Design the fixed half of a folding hinge for the nose and tail arms of a spraying drone. Datum: the pin axis where it crosses the arm's axis; x runs outward along the arm.

- Frame wall: at x = -32, with four bushed M5 holes at ±31 mm across and ±15 mm up, and a 31 mm cable hole in the middle. At the tail its flat ends 24 mm below the arm's axis, short of the buffer's middle at 32 mm.
- Pin: 6 x 50 mm dowel, tilted 72° from upright, its top to the right as one looks out along the arm. The arm folds 86° about it, sideways and down.
- Arm: a 42 mm barrel whose ears measure 36 mm over their bushes. It carries half of a cone, radius 24.5 at x = 24 falling to 22.7 at x = 47. You provide the other half; a sleeve closes over both.
- Buffer: a 19 x 26 mm rubber block with a 6 mm peg, on a face at x = -27, 34 mm from the pin toward the fold.

Rotor thrust is 132 N at x = 414. An arm let fall hits the buffer with an estimated 3.6 kN. Outdoors, washed daily. 40,000 a year.

Thrust gives 132 N x 0.446 m = 59 N m at the wall. Over bolt rows 30 mm apart that is 2 kN, or 1 kN a bolt. A dropped arm is harder on them: it pushes on the buffer and pulls on the pin, 34 mm apart, which gives 3.6 kN x 0.034 m = 122 N m, or 2 kN a bolt. That is still easy for M5.

The shape joins an upright flange to a hinge turned by 72°, with a half-cone on its end. Die-cast A380 gives this in one piece. The die opens along the arm, and a side core leaves the bed for the barrel straight.

The flange is 78 x 54 x 5 mm. Two cheeks, about 7 mm thick, stand 36.6 mm apart and leave 0.3 mm of play at each bush. Both are reamed in line to 5.97 mm, so the pin is a press fit. The side toward the fold is open, which lets the arm swing out and gives the cable its way.

The buffer sits on a round lobe of the flange. Two gussets, 4.8 mm thick and falling from 12 to 3 mm high, back the lobe against the blow of a dropped arm. Paint protects the casting.

The model, in FreeCAD:

```python
"""End stub. Fixed half of the nose and tail hinges, slanted on its flange; a lobe carries the buffer.

X runs out along the arm from the pin, Z along the pin, 72 degrees from upright; the arm folds toward -Y.
"""

import math

import FreeCAD as App
import Part
from FreeCAD import Vector

CLEAR = {3: 3.4, 4: 4.5, 5: 5.5, 6: 6.6}
END_SLANT = 72
PIN_SEAT = 5.97
ROOT_D = 42
EAR_OUT = 17
CHEEK = EAR_OUT + 1.3
CHEEK_END = 20.5
CONE_START, CONE_END, CONE_R0, CONE_R1 = 24, 47, 24.5, 22.7
FLANGE_BACK, FLANGE_T = -32, 5
FLANGE_SCREWS = [(y, z) for y in (-31, 31) for z in (-15, 15)]
BUFFER_Y = -34
BUFFER_PEG = 6
LOBE_RIB_Y, LOBE_RIB_Z, LOBE_RIB_H, LOBE_RIB_T = (-7, -37), 17.2, (12, 3), 4.8  # gussets take the blow of an arm that is let fall
X, Y, Z = Vector(1, 0, 0), Vector(0, 1, 0), Vector(0, 0, 1)
SIDES = (-1, 1)


def slope(angle):
    return math.tan(math.radians(angle))


def outline(points):
    """A flat face through points."""
    return Part.Face(Part.makePolygon(points + points[:1]))


def panel(x, width, height, corner):
    """A rounded rectangle across X, width along Y and height along Z."""
    u, v = width / 2, height / 2
    inset = corner * (1 - math.sqrt(0.5))
    arcs = []
    for j, k in ((1, 1), (-1, 1), (-1, -1), (1, -1)):
        arc = [
            Vector(x, j * u, k * (v - corner)),
            Vector(x, j * (u - inset), k * (v - inset)),
            Vector(x, j * (u - corner), k * v),
        ]
        arcs.append(arc if j * k > 0 else arc[::-1])
    edges = []
    for arc, following in zip(arcs, arcs[1:] + arcs[:1]):
        edges += [Part.Arc(*arc).toShape(), Part.makeLine(arc[2], following[0])]
    return Part.Wire(edges)


def peg(foot, diameter, length, draft, way=X):
    """A round boss that narrows away from its plane."""
    return Part.makeCone(diameter / 2, diameter / 2 - length * slope(draft), length, foot, way)


def pad(x, width, height, corner, length, draft):
    """A rounded block that narrows away from its plane."""
    less = length * slope(draft)
    foot = panel(x, width, height, corner)
    head = panel(x + length, width - 2 * less, height - 2 * less, corner - less)
    return Part.makeLoft([foot, head], True, True)


def rib(foot, toe, way, high, low, thick):
    """A drafted rib between two points, falling from one height to the other."""
    along = (toe - foot).normalize()
    across = way.cross(along)

    def section(point, height, inward):
        less = height * slope(0.7)
        top = point + way * height + along * (inward * 2 * less)
        half = across * (thick / 2)
        top_half = across * (thick / 2 - less)
        return Part.makePolygon([point - half, point + half, top + top_half, top - top_half, point - half])

    return Part.makeLoft([section(foot, high, 1), section(toe, low, -1)], True, True)


def stub_fork(stub, back, lean=0):
    """Opens a stub toward the folding side, which leaves two cheeks for the pin and a half-round tongue."""
    points = [(back, -12), (5, -11), (CONE_START - 4, 0.1), (CONE_END + 1, 0.1 + lean), (CONE_END + 1, -30), (back, -30)]
    opening = outline([Vector(x, y, -30) for x, y in points]).extrude(Z * 60)
    pin = Part.makeCylinder(PIN_SEAT / 2, 60, Vector(0, 0, -30))
    return stub.cut(opening).cut(pin)


face, draft, bed = FLANGE_BACK + FLANGE_T, 0.7, ROOT_D + 0.1

# Room for the arm's root, flattened beside the cheeks
room = peg(Vector(CHEEK_END, 0, 0), bed - 0.2, CHEEK_END - face, draft, Vector(-1, 0, 0))
near, far = CHEEK + face * slope(draft), CHEEK + CHEEK_END * slope(draft)
between = outline([
    Vector(face, -30, -near),
    Vector(CHEEK_END, -30, -far),
    Vector(CHEEK_END, -30, far),
    Vector(face, -30, near),
]).extrude(Y * 60)
room = room.common(between)
room = room.fuse(Part.makeCylinder(bed / 2, 30, Vector(CHEEK_END, 0, 0), X))

# Stub
profile = [(0, face), (CONE_R0 + 1.5, face), (CONE_R0, CONE_START), (CONE_R1, CONE_END), (0, CONE_END)]
stub = outline([Vector(x, -r, 0) for r, x in profile]).revolve(Vector(0, 0, 0), X, 360)
stub = stub.cut(room)
stub = stub_fork(stub, face, 0.5)

# Flange, buffer lobe and gussets
flange = pad(FLANGE_BACK, 78, 54, 12, FLANGE_T, 3).rotated(Vector(0, 0, 0), X, -END_SLANT)
lobe = peg(Vector(FLANGE_BACK, BUFFER_Y + 13, 0), 52, FLANGE_T, 3)
ribs = []
for side in SIDES:
    foot, toe = [Vector(face, y, side * LOBE_RIB_Z) for y in LOBE_RIB_Y]
    ribs.append(rib(foot, toe, X, *LOBE_RIB_H, LOBE_RIB_T))
stub = stub.fuse(flange).fuse(lobe)
for gusset in ribs:
    stub = stub.fuse(gusset)
stub = stub.removeSplitter()

# Holes
stub = stub.cut(peg(Vector(FLANGE_BACK, BUFFER_Y, 0), BUFFER_PEG + 0.3, FLANGE_T, 2))
for y, z, d in [(0, 0, 31), *((*spot, CLEAR[5] + 0.4) for spot in FLANGE_SCREWS)]:
    hole = peg(Vector(FLANGE_BACK, y, z), d, FLANGE_T, 2)
    stub = stub.cut(hole.rotated(Vector(0, 0, 0), X, -END_SLANT))

result = stub
Part.show(result)
```
